- Inner right wing of a twin-motor drone, between fuselage and landing leg. It carries a motor and its controller.
- Datum, mm: x outward from the centreline, y aft, z up from the thrust line.
- Root: x = 125, y = −26 to 272, 42 thick. Leg face: x = 385, y = 7 to 272, 36 thick.
- Tubes: 18 at y = 95, z = 11; inside it, from the fuselage to x = 300, a 15.9 joiner; 8 at y = 180, z = 9.
- Fuselage socket: 24.6 wide at y = 15, z = −6.2 to 4.2, in to x = 91; upright M3 at x = 101.
- Outer wing's M3 screw, from below: x = 424, y = 66, beyond the leg; it clamps against a face at z = 4.
- Leg: a 30 × 16 opening at y = 66, z = 9 gives the way to that screw. Two M3 button heads stand 1.7 out of the leg face into the panel, at y = 44, z = 6 and y = 207, z = 9. The aileron servo's lead, with a plug 9 × 4, passes at y = 138, z = 9.
- Motor cup: axis x = 311, z = 0; 35 diameter, 13 deep from y = −10, rear part with four flats 30 across, at 45° to the upright, each with a tapped M3 hole at y = −1.
- Controller: 56 × 26 × 11, with a screw lug on each long side, holes 34 apart; needs cooling; leads pass to the root.
- Loads: thrust 35 N, torque 0.7 N m, lift 100 N at x = 450, landing twist 12 N m.
- Quantity: 3 a year.

The tubes take bending, so the panel has to give the wing its shape and carry twist. It is sintered PA12 with 0.8 mm skins, printed standing on its root with the tube seats upright.

Webs stand at both tubes, with a leaning one between. A 0.8 mm rib at the leg joins the webs and skins into a closed box for the 12 N m. Windows in it pass the servo lead and let powder out.

The nacelle grows from the leading edge. Its 35.2 mm bore has four pads for the cup's flats, which take the motor's torque. Radial screws clamp the pads from outside.

A tongue at the root takes the wing bolt. At the other end a 10 mm square tongue reaches through the leg, with an insert for the outer wing's screw.

The controller hangs from the roof of a bay that is open below, so its heat sink is open to the airstream.

The model, in CadQuery:

```python
"""Right inner panel. It is drawn as the left one, with x outward, and mirrored at the end, so the finished solid lies at negative x."""

import math
import cadquery as cq

SKIN = 0.8  # flying surfaces
WEB = 0.8
WEB_LEAN = 35  # diagonal webs, from upright
EDGE = 1.2  # thickness of trailing edges
FIT = 0.3  # play of tubes and spigots in their seats
END_PLAY = 0.4  # between the motor mount's shoulders and the pads for its flats
LEAD_IN = 0.4
M3_CLEAR = 3.4
HEAD_CLEAR = 6.4
INSERT_D = 4
INSERT_L = 5
PILOT = 1.7  # for 2.2 mm tapping screws
COVER_GRIP = 3
WING = [(125, -26, -9, 272, -3, 42, 11), (880, 71, 13, 272, 17, 24, 7)]
ROOT = WING[0][0]
LEG_IN = 385
RIB = 1.5  # closes the root; the rib at the leg is as thin as a web
ROOT_WINDOWS = [(57, 3, 44, 26), (138, 4, 58, 22), (207, 2, 32, 10)]  # y, z, length, height; the wing's leads and plugs pass through
RIB_WINDOWS = [(113, 19, 9, 6), (138, 10, 20, 14), (213, 9, 26, 9)]  # y, z, length, height; for the powder, the servo's plug and a leg screw's head
INNER_NOSE_WINDOW = (41, 4, 32, 17)
MAIN_SPAR = (95, 11, 18)  # y, z, diameter
JOINER = (*MAIN_SPAR[:2], 15.9)
REAR_SPAR = (180, 9, 8)
WING_BOLT = (101, 15)
TONGUE = (92, 24, -6, 4)  # inner end, width, bottom, top
PANEL_SCREW, PANEL_TONGUE = (424, 66, 1), 10  # x, y, seat: holds the outer wing and the leg on the spars
MOTOR_X, MOTOR_Y = 311, -12  # the motor's mounting face
NACELLE = [(-10, 19.5), (2, 20.5), (22, 20.5), (50, 17), (76, 8)]  # y, radius
MOUNT_D = 35
MOUNT_L = 15
MOUNT_FIT = 0.2
MOUNT_CLOCK, MOUNT_FLAT, MOUNT_FLAT_L, MOUNT_SCREW_Z, MOUNT_GRIP = 45, 15, 9, -11, 2
ESC, ESC_SIZE, ESC_LUG = (258, 47, -2), (56, 26, 11), 17  # roof of its bay
LEFT = cq.Vector(1, 0, 0)


def brick(x0, x1, y0, y1, z0, z1):
    return cq.Solid.makeBox(x1 - x0, y1 - y0, z1 - z0, cq.Vector(x0, y0, z0))


def peg(a, b, d):
    way = cq.Vector(b) - cq.Vector(a)
    return cq.Solid.makeCylinder(d / 2, way.Length, cq.Vector(a), way)


def bore(mouth, floor, d):
    """A hole with a lead-in at its mouth."""
    way = (cq.Vector(floor) - cq.Vector(mouth)).normalized()
    lead_in = cq.Solid.makeCone(d / 2 + LEAD_IN + 0.1, d / 2 - 0.1, LEAD_IN + 0.2, cq.Vector(mouth) - way * 0.1, way)
    return peg(mouth, floor, d).fuse(lead_in).clean()


def window(x0, x1, y, z, long, high):
    """A slot with round ends through a rib."""
    return cq.Workplane("YZ", origin=(x0, y, z)).slot2D(long, high).extrude(x1 - x0).val()


def group(*shapes):
    return cq.Workplane().newObject(list(shapes))


def station(surface, s):
    """The row of a straight-tapered surface at s."""
    a, b = surface
    return tuple(p + (q - p) * (s - a[0]) / (b[0] - a[0]) for p, q in zip(a, b))


def contour(row, u, side):
    """The point at the share u of the chord: side 1 on top, -1 below, 0 on the camber line (NACA four-digit form)."""
    s, y0, z0, y1, z1, thick, camber = row
    half = 5 * thick * (0.2969 * u**0.5 - 0.126 * u - 0.3516 * u**2 + 0.2843 * u**3 - 0.1036 * u**4) + u * EDGE / 2
    bow = camber * (1 - ((u - 0.4) / (0.4 if u < 0.4 else 0.6)) ** 2)
    return cq.Vector(s, y0 + (y1 - y0) * u, z0 + (z1 - z0) * u + bow + side * half)


def on_skin(surface, s, y, side):
    row = station(surface, s)
    return contour(row, (y - row[1]) / (row[3] - row[1]), side)


def aerofoil(row, wall=0, end=1):
    """The outline of a surface as far aft as the share end of its chord, less a wall."""
    shares = [end * (1 - math.cos(math.pi * k / 24)) for k in range(13)]
    points = [contour(row, shares[abs(k)], math.copysign(1, -k)) for k in range(-12, 13)]
    ways = [(b - a).normalized() for a, b in zip(points[:1] + points, points[1:] + points[-1:])]
    points = [p + LEFT.cross(w) * wall for p, w in zip(points, ways)]
    return cq.Wire.assembleEdges([
        cq.Edge.makeSpline(points, parameters=[float(k) for k in range(25)]),
        cq.Edge.makeLine(points[-1], points[0]),
    ])


def panel(surface, s0, s1, wall=0):
    """A straight-tapered stretch of a surface; with a wall, the room inside it."""
    end = 0.95 if wall else 1
    return cq.Workplane(obj=cq.Solid.makeLoft([aerofoil(station(surface, s), wall, end) for s in (s0, s1)], True))


def web(surface, s0, s1, y, lean=0):
    """A web along the span, at y."""
    a, b = on_skin(surface, s0 - 3, y, 0), on_skin(surface, s1 + 3, y, 0)
    up = cq.Vector(0, math.sin(math.radians(lean)), math.cos(math.radians(lean)))
    side = LEFT.cross(up) * (WEB / 2)
    outline = cq.Wire.makePolygon([a + up * 40 + side, a + up * 40 - side, a - up * 40 - side, a - up * 40 + side], close=True)
    return cq.Solid.extrudeLinear(outline, [], b - a)


def sleeve(tube, s0, s1):
    y, z, d = tube
    return peg((s0, y, z), (s1, y, z), d + FIT + 2 * WEB)


def seat(tube, mouth, floor):
    y, z, d = tube
    return bore((mouth, y, z), (floor, y, z), d + FIT)


def nacelle(wall=0):
    rows = [(y, r - wall) for y, r in (NACELLE[1:] if wall else NACELLE)]
    return (
        cq.Workplane("YZ", origin=(MOTOR_X, 0, 0))
        .spline(rows)
        .lineTo(rows[-1][0], 0)
        .lineTo(rows[0][0], 0)
        .close()
        .revolve(360, (0, 0), (1, 0))
        .rotate((MOTOR_X, 0, 0), (MOTOR_X, 1, 0), 60)
    )


def mount_pads():
    """The pads for the motor mount's flats in the nacelle's bore, with a lead-in."""
    across = 2 * MOUNT_FLAT + MOUNT_FIT
    return (
        cq.Workplane("XZ", origin=(MOTOR_X, MOTOR_Y, 0))
        .transformed(rotate=(0, 0, MOUNT_CLOCK), offset=(0, 0, MOUNT_FLAT_L - MOUNT_L - END_PLAY))
        .circle(MOUNT_D)
        .rect(across, across)
        .extrude(-MOUNT_L)
        .faces("<Y")
        .edges("%LINE")
        .chamfer(2 * LEAD_IN)
    )


def mount_taps():
    """Mouth and outward direction of the four tapped holes in the mount's side."""
    turns = [math.radians(MOUNT_CLOCK + 90 * k) for k in range(4)]
    ways = [cq.Vector(math.cos(turn), 0, math.sin(turn)) for turn in turns]
    return [(cq.Vector(MOTOR_X, MOTOR_Y - MOUNT_SCREW_Z, 0) + way * MOUNT_FLAT, way) for way in ways]


bolt_y = WING_BOLT[1]
tongue_x, tongue_w, tongue_low, tongue_top = TONGUE
front, mount_end = NACELLE[0][0], MOTOR_Y + MOUNT_L
esc = cq.Location(cq.Vector(*ESC))
long, wide = ESC_SIZE[0] / 2, ESC_SIZE[1] / 2
link_x, link_y, link_z = PANEL_SCREW[0], PANEL_SCREW[1], PANEL_SCREW[2] + COVER_GRIP

room = panel(WING, ROOT + RIB, LEG_IN - WEB, SKIN).union(nacelle(1.3))
room = room.cut(group(
    *(web(WING, ROOT, LEG_IN, y, lean) for y, lean in ((MAIN_SPAR[0], 0), (120, WEB_LEAN), (REAR_SPAR[0], 0))),
    sleeve(MAIN_SPAR, ROOT, LEG_IN + 2),
    sleeve(REAR_SPAR, ROOT, LEG_IN + 2),
    peg((MOTOR_X, front, 0), (MOTOR_X, mount_end + 1.5, 0), 2 * NACELLE[1][1] + 2),
    brick(-long - 5.2, long + 23.2, -ESC_LUG - 5.2, ESC_LUG + 5.2, -30, 1.2).moved(esc),
    *(peg((0, k * ESC_LUG, 0), (0, k * ESC_LUG, 6.8), 5.5).moved(esc) for k in (1, -1)),
    *(brick(ROOT, ROOT + 16, bolt_y + k * 8 - 0.6, bolt_y + k * 8 + 0.6, -40, 40) for k in (1, -1)),
    brick(LEG_IN - 16, LEG_IN + 2, link_y - 0.8, link_y + 0.8, -40, 40),
))

# takes the wing bolt
tongue = (
    cq.Workplane("XY", origin=((tongue_x + ROOT) / 2, bolt_y, tongue_low))
    .rect(ROOT - tongue_x, tongue_w)
    .extrude(tongue_top - tongue_low)
    .edges("|Z and <X")
    .chamfer(3)
    .cut(peg((*WING_BOLT, tongue_low - 1), (*WING_BOLT, tongue_top + 1), M3_CLEAR))
)

# reaches through the leg to the outer wing's screw
link = (
    cq.Workplane("YZ", origin=(LEG_IN - 8, link_y, link_z + PANEL_TONGUE / 2))
    .rect(PANEL_TONGUE, PANEL_TONGUE)
    .extrude(link_x + 6 - LEG_IN + 8)
    .edges("|X")
    .fillet(1)
    .faces(">X")
    .edges()
    .chamfer(0.8)
)

wing = panel(WING, ROOT, LEG_IN).union(nacelle()).cut(room).union(tongue).union(link)
wing = wing.cut(peg((link_x, link_y, link_z), (link_x, link_y, link_z + INSERT_L + 1.5), INSERT_D))
wing = wing.cut(group(*(window(LEG_IN - WEB - 0.5, LEG_IN + 1, *sizes) for sizes in (INNER_NOSE_WINDOW, *RIB_WINDOWS))))

# the main spar stops on the root rib
wing = wing.cut(group(
    seat(MAIN_SPAR, LEG_IN, ROOT + RIB),
    seat(JOINER, ROOT, ROOT + RIB + 1),
    seat(REAR_SPAR, LEG_IN, ROOT - 1),
))

# the motor mount's seat and its screws
mount_seat = bore((MOTOR_X, front, 0), (MOTOR_X, mount_end + 0.5, 0), MOUNT_D + MOUNT_FIT)
wing = wing.cut(cq.Workplane(obj=mount_seat).cut(mount_pads()))
wing = wing.cut(peg((MOTOR_X, 0, 0), (MOTOR_X, mount_end + 4, 0), 2 * MOUNT_FLAT - 2))
wing = wing.cut(group(*(
    peg(mouth, mouth + out * 8, M3_CLEAR).fuse(peg(mouth + out * MOUNT_GRIP, mouth + out * 8, HEAD_CLEAR)).clean()
    for mouth, out in mount_taps()
)))

# the motor controller's bay, and the ways by which its leads and plugs come out with it
wing = wing.cut(group(
    *(window(ROOT - 1, ROOT + RIB + 0.5, *sizes) for sizes in ROOT_WINDOWS),
    brick(-long - 4, long + 22, -ESC_LUG - 4, ESC_LUG + 4, -30, 0).moved(esc),
    brick(-long - 7, -long, -wide, wide, -10.5, -1).moved(esc),
    *(peg((0, k * ESC_LUG, -1), (0, k * ESC_LUG, 5.6), PILOT).moved(esc) for k in (1, -1)),
))

result = wing.mirror("YZ")
```
